The nose of a small aircraft hangs on two beams, and this cross member takes their load into the craft's two lengthwise tubes. Measured from its middle, clamps with 25.05 mm bores hold it at ±150 mm and a similar one at 0 joins a strut from the front rotor; the beams, 5 mm thick and turned 18° in plan, have 25.2 mm high openings for it at ±259 mm. A hard landing puts about 480 N down on it at each beam, the skins close in at ±295 mm, and we make two aircraft a year.

The bores settle the outside at 25 mm, so the wall and the length are left. Each beam loads an overhang of 259 − 150 = 109 mm: 480 N × 0.109 m = 52 N m. With a 1 mm wall the section modulus is 435 mm³, which gives 120 MPa, half of what 6061-T6 yields at.

It is 546 mm long. The beams cross at an angle and cover about 7 mm either side of their middle, so the tube's ends stand about 7 mm beyond them and stay 22 mm inside the skins.

There are no holes, since all the neighbours clamp or slide on, and a hole would weaken the tube where it bends most. Drawn tube is sawn to length and anodised.

The model, in FreeCAD:

```python
"""Front spar."""

import FreeCAD as App
import Part
from FreeCAD import Vector

SPAR_D = 25
SPAR_WALL = 1
size = SPAR_D
wall = SPAR_WALL
length = 546

start = Vector(-length / 2, 0, 0)
axis = Vector(1, 0, 0)
outer = Part.makeCylinder(size / 2, length, start, axis)
inner = Part.makeCylinder(size / 2 - wall, length, start, axis)

result = outer.cut(inner)
Part.show(result)
```
